Needed: the tip length of a drone's left wing, which also carries most of an aileron. Measure x aft from the nose, y out from the centre line and z up from the floor, in mm.

- It joins the next panel at y 830, where an 8 long spigot enters it. There the section is NACA 4412, chord 194 from x 364, z 228.5.
- Half-span: 1,350 at most.
- An 18 spar at x 424, z 236 ends at y 1000. It must be free to slide, as it keeps its length in heat.
- Aileron: y 700 to 1064, hinge at x 505, z 234, swing 20 degrees each way.
- Its 3 mm hinge rod, 501 long, is fitted after the aileron, and turns in bushes 4.5 across and 3 long at the aileron's middle and outer end.
- Lift in a 3 g pull-up: about 30 N.
- Mass here slows the roll.
- Volume: 60 a year.

Mass at the tip counts most, so the skin is only 0.8 mm. Sintered PA12 allows that with five 1.3 mm ribs built in, and 60 a year need no mould. Three places are thicker: the mouth that takes the neighbour's spigot has 1.5 mm walls, the straight leading edge is solid for 1.6 mm against knocks, and the tip is solid over its last 14 mm, from y 1186. That solid end weighs about 11 g, just where mass slows the roll most. The hollow must run on to y 1196, which saves about 6 g; its skin there must be 0.8 mm square to the surface, not just in section, or the swept leading edge gets too thin.

The spar's bore is 18.3 mm, which lets the nylon slide along it as it warms. Collars on the ribs hold the spar between both skins.

The aileron swings in a round cove with 0.6 mm of gap. A knuckle 4 mm wide stands in the middle of the hinge and holds one bush; the outer bush sits in the cove's end wall. A rod 501 mm long can't be threaded in once the wing is closed, so a 3.3 mm guide runs out to the tip, and the rod goes in from there. The leading edge curves back at the tip, which ends at y 1200.

CAD program (FreeCAD, mm):

```python
"""Left outer wing. Here y counts to starboard, so the finished part lies at negative y, from -830 to -1200."""

import math
import FreeCAD as App
import Part
from FreeCAD import Vector

FIT = 0.3  # play of what slides or is bonded into a sintered seat
HALF_SPAN, ROOT_Y = 1200, 90
WING_LE, WING_Z = 364, 226
ROOT_CHORD, WING_TAPER, WING_RISE = 226, 0.043, 0.0034  # chord lost and height gained for each mm of span
TIP_Y, TIP_RAKE, TIP_SWEEP, TIP_LIFT = 1080, 95, 8, 5  # where the tip begins; how far its edges run aft, and its point rises
CAMBER, THICKNESS, TRAILING_EDGE = 0.04, 0.12, 1
THIN_SKIN, RIB = 0.8, 1.3  # the thin skin is that of outer panels, tail and control surfaces
NOSE_FILL = 1.6  # the outer panel's straight leading edge is solid so deep
PANEL = 370  # three bonded panels a wing
SOCKET, SOCKET_WALL = 16, 1.5  # the thicker mouth of a panel, to behind its first rib
RIB_Y = (843, 916, 990, 1086, 1140)
SPAR_X = 424
SPAR_Z = 236
SPAR_D = 18
SPAR_END = 1000
PIN_X = 524
DUCT_X, DUCT = 460, (40, 10)  # cable way through the ribs
AILERON_Y = (700, 1064)
AILERON_X = 505
AILERON_Z = 234
ROD_GUIDE = 45
HINGE_D, HINGE_SEAT, FLAP_GAP, FLAP_END_GAP = 3, 9, 0.6, 1
KNUCKLE_D = 7
KNUCKLE_W = 4
HINGE_BUSH = (4.5, HINGE_D + 0.04, 3)
SPANWISE = Vector(0, 1, 0)


def crowded(count):
    """Shares from 0 to 1 that stand closer at both ends, which keeps a loft fair there."""
    return [(k / count + math.sin(math.pi * k / count / 2) ** 2) / 2 for k in range(count + 1)]


def foil_point(shape, share, side, inset=0.0):
    """x and z on a NACA four-digit section, at a share of its chord, above (1) or below (-1), so far under the skin."""
    le, chord, z, camber, thickness = shape

    def at(root):
        s = root * root
        mean = camber * (1 - ((s - 0.4) / (0.4 if s < 0.4 else 0.6)) ** 2)
        half = 5 * thickness * (0.2969 * abs(root) - 0.126 * s - 0.3516 * s**2 + 0.2843 * s**3 - 0.1036 * s**4)
        return le + s * chord, z + chord * mean + math.copysign(chord * half + s * TRAILING_EDGE / 2, root)

    root = side * math.sqrt(share)
    (x, z0), (xa, za), (xb, zb) = at(root), at(root - 1e-4), at(root + 1e-4)
    step = math.hypot(xb - xa, zb - za)
    return x + inset * (zb - za) / step, z0 - inset * (xb - xa) / step


def spline(points, start, end):
    """A smooth cubic through points at the parameters 0, 1, 2 and so on, with the given derivatives at its ends."""
    last = len(points) - 1
    slopes = [start] + [Vector(0, 0, 0)] * (last - 1) + [end]
    for _ in range(40):  # each sweep brings the slopes several times closer
        for k in range(1, last):
            slopes[k] = ((points[k + 1] - points[k - 1]) * 3 - slopes[k - 1] - slopes[k + 1]) / 4
    poles = [points[0], points[0] + start / 3]
    for k in range(1, last):
        poles.append(points[k] * 2 - points[k + 1] + (slopes[k] * 2 + slopes[k + 1]) / 3)
    poles += [points[-1] - end / 3, points[-1]]
    curve = Part.BSplineCurve()
    curve.buildFromPolesMultsKnots(poles, [4] + [1] * (last - 1) + [4], [float(k) for k in range(last + 1)], False, 3)
    return curve.toShape()


def foil(y, shape, inset=0.0, last=1.0):
    """A closed aerofoil across y; last cuts it off at that share of the chord."""
    sides = []
    for side in (1, -1):
        section = [foil_point(shape, last * (k / 10) ** 2, side, inset) for k in range(11)]
        sides.append([Vector(x, y, z) for x, z in section])
    nose = (sides[0][1] - sides[1][1]) / 2
    upper, lower = [spline(p, nose * side, (p[-1] * 3 - p[-2] * 4 + p[-3]) / 2) for p, side in zip(sides, (1, -1))]
    return Part.Wire([upper, Part.LineSegment(sides[0][-1], sides[1][-1]).toShape(), lower])


def flap_nose(shape, hinge):
    """Half the section's thickness at the hinge."""
    share = (hinge - shape[0]) / shape[1]
    return (foil_point(shape, share, 1)[1] - foil_point(shape, share, -1)[1]) / 2


def wing_shape(y):
    """Leading edge, chord, height, camber and thickness of the wing at y."""
    t = max(y - TIP_Y, 0) / (HALF_SPAN + 0.5 - TIP_Y)
    rake = 1 - math.sqrt(1 - t * t)
    le, te = WING_LE + TIP_RAKE * rake, WING_LE + ROOT_CHORD - WING_TAPER * (y - ROOT_Y) + TIP_SWEEP * t**3
    return le, te - le, WING_Z + WING_RISE * (y - ROOT_Y) + TIP_LIFT * t**3, CAMBER * (1 - 0.5 * rake), THICKNESS * (1 - 0.6 * rake)


def panel(y0, y1, inset=0.0, last=1.0):
    """A length of wing as a solid: straight where it only tapers, through close sections round the tip."""
    stations = [y0, y1]
    if y1 > TIP_Y:
        reach = HALF_SPAN + 0.5 - TIP_Y
        count, turn = round((TIP_Y - y0) / 22), math.asin((y1 - TIP_Y) / reach)
        stations = [y0 + (TIP_Y - y0) * share for share in crowded(count)]
        stations += [TIP_Y + reach * math.sin(turn * k / 9) for k in range(1, 10)]
    return Part.makeLoft([foil(y, wing_shape(y), inset, last) for y in stations], True, False, False, 8)


def slot(x, y, z, length, width, thick, turn=0):
    """A round-ended bar across the span, so long over all, with its middle at x, y, z."""
    a, r, y0 = (length - width) / 2, width / 2, -thick / 2
    outline = Part.Wire([
        Part.LineSegment(Vector(-a, y0, r), Vector(a, y0, r)).toShape(),
        Part.Arc(Vector(a, y0, r), Vector(a + r, y0, 0), Vector(a, y0, -r)).toShape(),
        Part.LineSegment(Vector(a, y0, -r), Vector(-a, y0, -r)).toShape(),
        Part.Arc(Vector(-a, y0, -r), Vector(-a - r, y0, 0), Vector(-a, y0, r)).toShape(),
    ])
    bar = Part.Face(outline).extrude(SPANWISE * thick)
    bar.rotate(Vector(0, 0, 0), Vector(0, -1, 0), turn)
    bar.translate(Vector(x, y, z))
    return bar


def cove(hinge, z, y0, y1):
    """The room that a control surface swings in; a knuckle stands in its middle."""
    outlines = []
    for y in (y0 - FLAP_END_GAP, y1 + FLAP_END_GAP):
        nose = flap_nose(wing_shape(y), hinge)
        r, x = nose + FLAP_GAP, hinge - 0.7 * nose
        h = math.sqrt(r**2 - (0.7 * nose) ** 2)
        arc = Part.Arc(Vector(x, y, z + h), Vector(hinge - r, y, z), Vector(x, y, z - h))
        rest = Part.makePolygon([
            Vector(x, y, z - h),
            Vector(x, y, z - 20),
            Vector(x + 90, y, z - 20),
            Vector(x + 90, y, z + 20),
            Vector(x, y, z + 20),
            Vector(x, y, z + h),
        ])
        outlines.append(Part.Wire([arc.toShape()] + rest.Edges))
    room = Part.makeLoft(outlines, True, True)
    return room.cut(slot(hinge - 10, (y0 + y1) / 2, z, 20 + KNUCKLE_D, KNUCKLE_D, KNUCKLE_W))


def control_fittings(hinge, z, span):
    """What a panel keeps solid round its control surface: the cove's wall and the hinge rod's seats."""
    length = span[1] - span[0]
    wall = Part.makeBox(90, length + 2 * FLAP_END_GAP + 3, 50, Vector(hinge - 9.6, span[0] - FLAP_END_GAP - 1.5, z - 25))
    seats = Part.makeCylinder(KNUCKLE_D / 2, length + 2 * HINGE_SEAT + 3, Vector(hinge, span[0] - HINGE_SEAT - 1.5, z), SPANWISE)
    return [wall, seats]


def bush_seats(span):
    """y of the mouth of each hinge bush's seat, and the way that it runs in."""
    return [((sum(span) + KNUCKLE_W) / 2, -1), (span[1] + FLAP_END_GAP, 1)]


def control_openings(hinge, z, span):
    """The cove, the hinge rod's way in from the tip, and the seats of its bushes."""
    start = span[0] - HINGE_SEAT
    openings = [
        cove(hinge, z, *span),
        Part.makeCylinder((HINGE_D + FIT) / 2, HALF_SPAN + 1 - start, Vector(hinge, start, z), SPANWISE),
    ]
    for y, way in bush_seats(span):
        openings.append(Part.makeCylinder(HINGE_BUSH[0] / 2 + 0.1, HINGE_BUSH[2], Vector(hinge, y, z), SPANWISE * way))
    return openings


def spar_collar(y, length):
    """A seat for the spar that stands on both skins."""
    r, a, b = SPAR_D / 2 + 1.3, 13 / 2, 40 / 2
    h = math.sqrt(r**2 - a**2)

    def at(x, z):
        return Vector(SPAR_X + x, y - length / 2, SPAR_Z + z)

    top = Part.makePolygon([at(-a, h), at(-a, b), at(a, b), at(a, h)])
    aft = Part.Arc(at(a, h), at(r, 0), at(a, -h)).toShape()
    bottom = Part.makePolygon([at(a, -h), at(a, -b), at(-a, -b), at(-a, -h)])
    fore = Part.Arc(at(-a, -h), at(-r, 0), at(-a, h)).toShape()
    return Part.Face(Part.Wire(top.Edges + [aft] + bottom.Edges + [fore])).extrude(SPANWISE * length)


def wing_rib(y, thick=RIB):
    """A rib with its cable way, its lightening hole and a collar for the spar; the skin trims it."""
    shape = wing_shape(y)
    rib = Part.makeBox(300, thick, 80, Vector(PIN_X - 40 - 150, y - thick / 2, WING_Z - 40))
    rib = rib.cut(slot(DUCT_X, y, SPAR_Z, *DUCT, thick + 2))
    rib = rib.cut(slot((shape[0] + SPAR_X) / 2 - 1, y, shape[2] + 5, 28, 9, thick + 2, turn=7))
    if y < SPAR_END:
        rib = rib.fuse(spar_collar(y, 8)).removeSplitter()
    return rib


def wing_panel(fittings, openings, skin):
    """The outer panel: skin, ribs and fittings in one piece."""
    y0, y1 = HALF_SPAN - PANEL, HALF_SPAN
    room = panel(y0 + SOCKET, y1 - 14, skin, 0.92)
    room = room.fuse(panel(y0 - 1, y0 + SOCKET + 2, SOCKET_WALL, 0.9)).removeSplitter()
    room = room.cut([wing_rib(y) for y in RIB_Y])
    room = room.cut(fittings)
    wing = panel(y0, y1).cut(room)
    spar = Part.makeCylinder((SPAR_D + FIT) / 2, SPAR_END - ROOT_Y + 1, Vector(SPAR_X, ROOT_Y - 0.5, SPAR_Z), SPANWISE)
    for opening in [spar] + openings:
        wing = wing.cut(opening)
    return wing.removeSplitter()


AILERON = (AILERON_X, AILERON_Z, AILERON_Y)


def make_right_outer_wing():
    fittings = control_fittings(*AILERON)
    # guides the hinge rod from the tip
    fittings.append(Part.makeCylinder(HINGE_D, ROD_GUIDE, Vector(AILERON_X, HALF_SPAN - ROD_GUIDE, AILERON_Z), SPANWISE))
    fittings.append(Part.makeBox(2 * NOSE_FILL, TIP_Y, 30, Vector(WING_LE - NOSE_FILL, 0, WING_Z - 15)))
    return wing_panel(fittings, control_openings(*AILERON), skin=THIN_SKIN)


right = make_right_outer_wing()

result = right.mirror(Vector(0, 0, 0), SPANWISE)
Part.show(result)
```
